Summer sun heats the camera housings of a patrol robot and upsets the heat picture. Each housing needs shade that leaves air between. Origin at the housing's centre, x away from the robot's head, y forward, z up.

- The housing is a lying cylinder of 53 mm radius with upright flats at x = ±48, from y = -102 to 98.
- On the outer flat a seat, 24 mm high about z = 0, stands out to x = 51 from y = -94 to 88. It has M3 threads at y = ±60, z = -6.
- Screw heads stand 2.2 mm above the housing's top, near both ends.
- The robot's head begins at x = -53; the shade must stay clear of it as the housing tilts.
- Nothing may reach in front of the window at y = 98.
- People will put their hands on it, so no sharp corners.
- One part for both sides of the robot; 400 a year.

The only fixing is on the outer side, so the shield is a single curved sheet that rises from there and arches over the housing. It is laser-cut from 1.21 mm 5052 aluminium, which rolls without cracking, and painted white to throw back the sun.

The inner radius is 51 mm, so the straight leg lies on the seat at x = 51; where the curve starts, the thin sheet has to spring about 0.25 mm over the seat's upper edge. The curve's centre sits 7 mm above the housing's. That opens 5 mm of air over the top, enough for the screw heads, and closes to about half a millimetre at the outer shoulder. A hand that presses the shield down only brings it to rest on the housing.

The arc covers 150° and ends at about x = -45, short of the head. The length of 196 mm ends flush with the window.

The two 3.4 mm holes lie evenly about the middle, so the part turned end for end fits the other side. Its corners are rounded to 5 mm.

CAD program (build123d, mm):

```python
"""Sun shield. The origin is the curve's centre, 7 mm above the housing's centre."""

from build123d import *

SHIELD_CORNER = 5
SHIELD_R = 51
SHIELD_T = 1.21
SHIELD_RISE = 7
SHIELD_SWEEP = 150
SHIELD_LEG = 29
SHIELD_L = 196
SHIELD_HOLES = 120
SHIELD_SCREW_Z = -6
SIDES = (-1, 1)
Y = Vector(0, 1, 0)
CUT = Mode.SUBTRACT


def slab(w, l, z0, z1, r=0, spots=((0, 0),), mode=Mode.ADD, plane=Plane.XY):
    with BuildSketch(plane.offset(z0)) as sketch:
        with Locations(*spots):
            RectangleRounded(w, l, r) if r else Rectangle(w, l)
    extrude(sketch.sketch, z1 - z0, dir=plane.z_dir, mode=mode)


def boss(d, z0, z1, spots=((0, 0),), mode=Mode.ADD, plane=Plane.XY):
    with BuildSketch(plane.offset(z0)) as sketch:
        with Locations(*spots):
            Circle(d / 2)
    extrude(sketch.sketch, z1 - z0, dir=plane.z_dir, mode=mode)


with BuildPart() as shield:
    with BuildSketch():
        with Locations((SHIELD_R + SHIELD_T / 2, 0)):
            Rectangle(SHIELD_T, SHIELD_L)
    revolve(axis=Axis((0, 0, 0), -Y), revolution_arc=SHIELD_SWEEP)
    slab(SHIELD_T, SHIELD_L, -SHIELD_LEG, 0, spots=[(SHIELD_R + SHIELD_T / 2, 0)])
    ends = shield.edges().filter_by(lambda e: abs(e.length - SHIELD_T) < 0.01)
    fillet(ends.group_by(Axis.Z)[0] + ends.group_by(Axis.X)[0], SHIELD_CORNER)
    boss(3.4, SHIELD_R - 1, SHIELD_R + 2, [(s * SHIELD_HOLES / 2, SHIELD_SCREW_Z - SHIELD_RISE) for s in SIDES], CUT, Plane.YZ)

result = shield.part
```
